- Keeps a wheel motor's fixed axle from turning in a printed plastic leg link.
- Torque: 7 N m peak, reversing all the time as the robot balances.
- Datum: the axle's 15 mm shoulder at z 0, z toward the nut.
- Beyond the shoulder the axle is M12 with two flats 10 mm apart, and it ends at z 21.5. Washer (24 mm across) and nut take 13.3 mm of that and clamp with 10 kN.
- The link's end is a round boss, 52 mm across and 15 mm thick, centred on the axle. Its plastic should see no more than 10 MPa. The part is bedded in epoxy in a pocket there, with 0.25 mm of room all round.
- Indoors; 120 a year.

The axle's flats are only 6.6 mm long. Bearing straight on plastic over the 8 mm that washer and nut leave free, they would press with about 60 MPa on average. A steel plate takes that and spreads it.

I make it 40 x 17 mm with round ends, which fits the 52 mm boss. Its straight sides are 23 mm long, and 7 N m on them gives about 5 MPa in the plastic on average and 10 MPa at their ends, which just meets the limit. That counts on the epoxy: in a dry pocket the plate would turn a little and bear only at the ends of those sides.

Washer and nut leave 8.2 mm of axle, so 7.94 mm plate uses nearly all of it. The plate also fills the space between shoulder and washer, so the 10 kN squeezes steel and not the print. That grip alone holds about 10,000 N x 0.15 x 6.8 mm = 10 N m, so the reversing torque doesn't rattle the flats in their 10.2 mm opening.

The outline is laser-cut from C45. The opening is drilled and milled, because the flats need a truer fit than a laser edge in thick plate. Zinc keeps rust off.

The part in build123d (millimetres):

```python
"""Torque plate."""

from build123d import *

TORQUE_PLATE = (40, 17)
TORQUE_PLATE_T = 7.94
AXLE_HOLE, AXLE_PLAY = 12.2, 0.2
AXLE_FLATS = 10


def axle_opening():
    with BuildSketch() as opening:
        Circle(AXLE_HOLE / 2)
        Rectangle(2 * AXLE_HOLE, AXLE_FLATS + AXLE_PLAY, mode=Mode.INTERSECT)
    return opening.sketch


with BuildPart() as plate:
    with BuildSketch():
        SlotOverall(*TORQUE_PLATE)
        add(axle_opening(), mode=Mode.SUBTRACT)
    extrude(amount=TORQUE_PLATE_T)

result = plate.part
```
